A glass encoder disc has to be held on the rear end of a motor shaft and set along it before it is locked. Take the hub's motor-side face as z = 0, with z pointing toward the motor.

The shaft end is 6.33 across and runs from a shoulder at z = 0.8 back to z = -7.4. Its last 5 mm has a flat 0.5 deep. The disc is 25.6 across and 0.7 thick, with a 12.1 bore; its front face belongs at z = -1.0. A camera is used to centre its lines within 0.01 before it is bonded. The optical reader's arms come to 8.3 from the axis on one side, and the cover's inside is at z = -11.4.

The hub turns at up to 1,000 rpm, indoors, carrying only the disc. We make 20,000 motors a year, with one hub each.

The disc's accuracy rests on this bore and one face, so I turn and ream them in a single setting. Brass C360 cuts cleanly, holds a small thread and is not magnetic.

The 6.35 bore leaves 0.02 on the shaft: it slides for setting but hardly tilts. The body is 7.4 long and 12.0 across. In the disc's 12.1 bore that leaves 0.05 a side, room to centre the lines before the glue cures.

A flange 15 across and 1.0 thick puts the disc's face at z = -1.0 and gives a bonding land 1.45 wide. Its edge stays 0.8 inside the reader's arms.

An M2.5 cross hole, 4.7 behind the front face, lands on the shaft's flat. The wall there is 2.8, enough thread for a 3 mm set screw whose outer end stays below the surface. Chamfers of 0.4 at the bore's front and the body's rear edge lead the parts together.

The model, in FreeCAD:

```python
"""Disc hub. z = 0 faces the motor. It slides on the shaft's stub until the set screw is tightened."""

import FreeCAD as App
import Part
from FreeCAD import Vector

LEAD_IN = 0.4
HUB_FLANGE_D, HUB_FLANGE_T, HUB_D, HUB_L, HUB_BORE, HUB_SCREW = 15.0, 1.0, 12.0, 7.4, 6.35, 4.7
SET_SCREW_D = 2.5

flange = Part.makeCylinder(HUB_FLANGE_D / 2, HUB_FLANGE_T, Vector(0, 0, -HUB_FLANGE_T))
barrel = Part.makeCylinder(HUB_D / 2, HUB_L, Vector(0, 0, -HUB_L))
bore = Part.makeCylinder(HUB_BORE / 2, HUB_L + 2, Vector(0, 0, -HUB_L - 1))
hub = flange.fuse(barrel).cut(bore).removeSplitter().Solids[0]

# the barrel's outer edge at the bottom and the bore's edge at the top
rims = [(-HUB_L, HUB_D / 2), (0, HUB_BORE / 2)]
edges = [
    e for e in hub.Edges
    if isinstance(e.Curve, Part.Circle)
    and any(abs(e.CenterOfMass.z - z) < 1e-4 and abs(e.Curve.Radius - r) < 1e-4 for z, r in rims)
]
hub = hub.makeChamfer(LEAD_IN, edges)

set_screw = Part.makeCylinder(SET_SCREW_D / 2, HUB_D, Vector(0, 0, -HUB_SCREW), Vector(1, 0, 0))  # M2.5
hub = hub.cut(set_screw).removeSplitter()

result = hub
Part.show(result)
```
